- Carries a chiller's controls and shuts off the electronics behind it from the open louvres below.
- Datum: x from the centreline (right positive), y back from the front, z up from the ground.
- It sits between two uprights, whose facing sides are at x -118.5 and 90.5.
- The cabinet's front posts stand before the uprights, from y 0 to 8, with their inner edges at x -119 and 91.
- The controls' face rises backwards from y 0, z 359 at 55° to the horizontal. Places on it are (x, distance up).
- Display pane, 96 x 25 mm, at (29, 46), held by a film, 207 x 32 mm, that is glued over it to the face at (-14, 47.5). Encoder with a 7 mm bush at (55, 17). Snap-in switch, cut-out 19.2 x 13 mm, at (-99, 17). Circuit board on four posts at x -30 and 84, 38 and 56 up.
- Knob and switch are pressed with about 5 N.
- Lid: flange with its underside at z 455, fixed from below at x -84 and 56, y 13.
- Deck under the electronics: front face at y 50, top at z 265.
- The louvres reach up to z 340.
- 2,000 a year.

One folded sheet does both jobs, as holder of the controls and as barrier. It is 1 mm steel DC01, 209 mm wide, laser-cut with five bends.

Below the sloping face is a 19 mm apron. From its foot the sheet runs back to y 49.5 and then down to z 260. There it overlaps the deck's front by 5 mm with a gap of 0.5 mm, so a finger that comes through the louvres meets steel and not the electronics.

Above the face the sheet rises to z 455 and turns forward under the lid's flange. The two screws to the lid go in from below, in the recess this makes.

The pane's opening is 97 x 26 mm, which leaves 0.5 mm all round, and the encoder's bush has an 8 mm hole. The board's posts are pressed into 4.2 mm holes. The ends are plain edges, welded to the uprights, and the powder coat follows after welding.

CAD program (OpenSCAD, mm):

```openscad
// Control panel. Its lower edge runs back and down to the deck, and shuts the electrics off from the louvres

$fn = 96;

SIDES = [-1, 1];
BOTTOM = 40;
THIN = 1;                       // sheet; every inside radius is one thickness
LID_EDGE = 455;
POST = [-119, 91];              // inner edges of the front posts
FRONT_GAP = 0.5;
CHEEK = [POST[0] + FRONT_GAP, POST[1] - FRONT_GAP];
CHEEK_BACK = 50;
DECK_TOP = 265;
LOUVRES = 6;
LOUVRE_PITCH = 50;
APRON = 19;
SLOPE = 55;
LIP = 6;
FRONT_X = (CHEEK[0] + CHEEK[1]) / 2;
PANEL_Z = BOTTOM + LOUVRES * LOUVRE_PITCH;
PANEL_RUN = 66;
UP_SLOPE = [cos(SLOPE), sin(SLOPE)];
WINDOW_AT = [29, 46];
PANE = [96, 25];
KNOB_AT = [55, 17];
SWITCH_AT = [-99, 17];
SWITCH_CUT = [19.2, 13];
DISPLAY_POSTS = [for (x = [-30, 84], s = [38, 56]) [x, s]];
NUT_HOLE = 4.2;                 // M3
CLEARANCE = 3.4;

function unit(v) = v / norm(v);
function left(v) = [-v.y, v.x];
function turn(a, b) = sign(a.x * b.y - a.y * b.x);

// Points of an arc that is tangent to both runs at a corner
function bend(a, corner, b, radius) =
    let (
        before = unit(corner - a),
        after = unit(b - corner),
        way = turn(before, after),
        angle = acos(before * after),
        centre = corner - before * radius * tan(angle / 2) + left(before) * way * radius,
        first = atan2(before.y, before.x) - way * 90,
        steps = ceil($fn * angle / 360)
    )
    [for (i = [0:steps])
        let (at = first + way * angle * i / steps)
        centre + radius * [cos(at), sin(at)]];

// Straight runs with a tangent arc at each corner
function bent_line(points, radii) =
    let (last = len(points) - 1)
    [
        points[0],
        for (i = [1:last - 1])
            each bend(points[i - 1], points[i], points[i + 1], radii[i - 1]),
        points[last]
    ];

// Section of a folded sheet, from its middle line
module fold_section(points, t = THIN) {
    last = len(points) - 1;
    ways = [for (i = [0:last - 1]) unit(points[i + 1] - points[i])];
    mitres = [for (i = [0:last])
        let (a = ways[max(i - 1, 0)], b = ways[min(i, last - 1)])
        left(a + b) * (t / 2 / (1 + a * b))];
    turns = [for (i = [1:last - 1]) turn(ways[i - 1], ways[i])];
    edges = [for (s = SIDES)
        bent_line([for (i = [0:last]) points[i] + mitres[i] * s],
                  [for (way = turns) way == s ? t : 2 * t])];
    polygon([
        each edges[0],
        for (i = [len(edges[1]) - 1:-1:0]) edges[1][i]
    ]);
}

// A place on the outer face of the slope
module on_panel(at) {
    translate([0, 0, PANEL_Z + APRON])
        rotate([SLOPE, 0, 0])
            translate([at.x, at.y, 0])
                children();
}

// A hole through the sheet that lies at this point
module pierce(d, reach = 4) {
    cylinder(d = d, h = 2 * reach, center = true);
}

knee = [THIN / 2, PANEL_Z + APRON - THIN / 2 * tan((90 - SLOPE) / 2)];
top = knee + UP_SLOPE * PANEL_RUN;
lip = LID_EDGE - THIN / 2;
baffle = [for (z = [DECK_TOP - 5, PANEL_Z + THIN / 2]) [CHEEK_BACK - THIN, z]];
middle = [[knee.x, PANEL_Z + THIN / 2], knee, top];

difference() {
    translate([CHEEK[0], 0, 0])
        rotate([90, 0, 90])
            linear_extrude(CHEEK[1] - CHEEK[0])
                fold_section([each baffle, each middle, [top.x, lip], [LIP, lip]]);

    // window and switch
    for (cut = [[WINDOW_AT, PANE + [1, 1]], [SWITCH_AT, SWITCH_CUT]])
        on_panel(cut[0])
            cube([cut[1].x, cut[1].y, 4], center = true);

    // knob and display posts
    on_panel(KNOB_AT)
        pierce(8);
    for (at = DISPLAY_POSTS)
        on_panel(at)
            pierce(NUT_HOLE);

    // lid screws
    for (s = SIDES)
        translate([FRONT_X + s * 70, 13, LID_EDGE])
            pierce(CLEARANCE);
}
```
